A small toy rowing boat has a greased two-stage gearbox. This gear takes the motor's worm on one side and drives the gear on the crankshaft. Positions are from its own axis, and sideways from the worm's axis.
- Turns freely on a fixed steel pin, 2 mm across.
- Worm: acetal, single start, module 0.5, 20° pressure angle, pitch diameter 5 mm; its axis crosses at right angles, 7.6 mm away. Reduction 20:1.
- Output gear: acetal, 34 straight teeth, module 0.5, profile shift −0.2, axis parallel and 11.1 mm away, face from 1.7 to 4.3 mm to port. Reduction 3.4:1.
- Fixed thrust faces: 1.4 mm to starboard, 4.8 mm to port.
- A flange 9 mm across turns on the output's axis, 0.4 to 1.6 mm to port.
- 130 rpm; at worst 6.5 N on the output gear's teeth.
- 50,000 a year.

The ratios fix the teeth: 20 for the worm and 10 for the output gear. Both sets are moulded as one piece in PA6, which runs well against acetal.

The wheel is 2.4 mm wide and 11 mm across its tips, so it passes the 9 mm flange with 1.1 mm to spare. Its teeth are straight. The worm's lead of 5.7° is taken up in the play of the mesh, so the gear leaves its mould without a screw motion. The price is a small contact patch, which this load allows.

Ten plain teeth would be undercut, so the pinion has a shift of +0.4. That also leaves 1 mm of wall between its roots and the 2.1 mm bore. At 6.5 N its teeth see about 6.5/(2.6 × 0.5 × 0.25) = 20 MPa. The pinion ends 4.6 mm to port, past the output gear's face, and the whole gear has 0.2 mm of play at each thrust face.

CAD program (CadQuery, mm):

```python
"""Idler gear."""

from math import acos, asin, cos, degrees, pi, radians, sin, tan
import cadquery as cq

LEAD = 0.3  # lead-in chamfer
MOTOR_Z = 56.5
MODULE, PRESSURE_ANGLE, BACKLASH, MESH_GAP = 0.5, 20, 0.08, 0.1
WORM_D = 5
WHEEL_TEETH, PINION_TEETH, OUTPUT_TEETH, PINION_SHIFT = 20, 10, 34, 0.4
WHEEL_W = 2.4
PINION_END = 4.6
IDLER_PIN_D = 2
CRANK_Z = 46.5
IDLER_Z = MOTOR_Z - (WORM_D + MODULE * WHEEL_TEETH) / 2 - MESH_GAP
SPUR_CENTRES = MODULE * (PINION_TEETH + OUTPUT_TEETH) / 2 + MESH_GAP
MESH_SLOPE = degrees(asin((CRANK_Z - IDLER_Z) / SPUR_CENTRES))


def gear_outline(teeth, shift=0, turn=0):
    """Involute teeth; the first points along the angle turn."""
    pitch = MODULE * teeth / 2
    base, root, tip = pitch * cos(radians(PRESSURE_ANGLE)), pitch - MODULE * (1.25 - shift), pitch + MODULE * (1 + min(shift, 0.25))
    involute = lambda r: tan(acos(base / r)) - acos(base / r)
    half = (MODULE * (pi / 2 + 2 * shift * tan(radians(PRESSURE_ANGLE))) - BACKLASH / 2) / (2 * pitch) + involute(pitch)
    start = max(base + 0.01, root)
    flank = [(r, half - involute(r)) for r in (start + (tip - start) * k / 4 for k in range(5))]
    at = lambda r, a: (r * cos(a), r * sin(a))
    step = 2 * pi / teeth
    outline = cq.Workplane("XY").moveTo(*at(root, radians(turn) - flank[0][1]))
    for k in range(teeth):
        mid = radians(turn) + k * step
        if start > root:
            outline = outline.lineTo(*at(start, mid - flank[0][1]))
        outline = (
            outline.spline([at(r, mid - a) for r, a in flank[1:]], includeCurrent=True)
            .threePointArc(at(tip, mid), at(tip, mid + flank[-1][1]))
            .spline([at(r, mid + a) for r, a in flank[-2::-1]], includeCurrent=True)
        )
        if start > root:
            outline = outline.lineTo(*at(root, mid + flank[0][1]))
        outline = outline.threePointArc(at(root, mid + step / 2), at(root, mid + step - flank[0][1]))
    return outline.close()


def make_idler_gear():
    """The worm wheel, whose straight teeth take the worm's lead in their backlash, and its pinion; Z points to starboard."""
    return (
        gear_outline(WHEEL_TEETH, turn=90).extrude(WHEEL_W / 2)
        .union(gear_outline(WHEEL_TEETH, turn=90).extrude(-WHEEL_W / 2))
        .union(gear_outline(PINION_TEETH, PINION_SHIFT, MESH_SLOPE).extrude(-PINION_END))
        .faces(">Z")
        .workplane(origin=(0, 0, 0))
        .cskHole(IDLER_PIN_D + 0.1, IDLER_PIN_D + 0.1 + 2 * LEAD, 90)
    )


result = make_idler_gear()
```
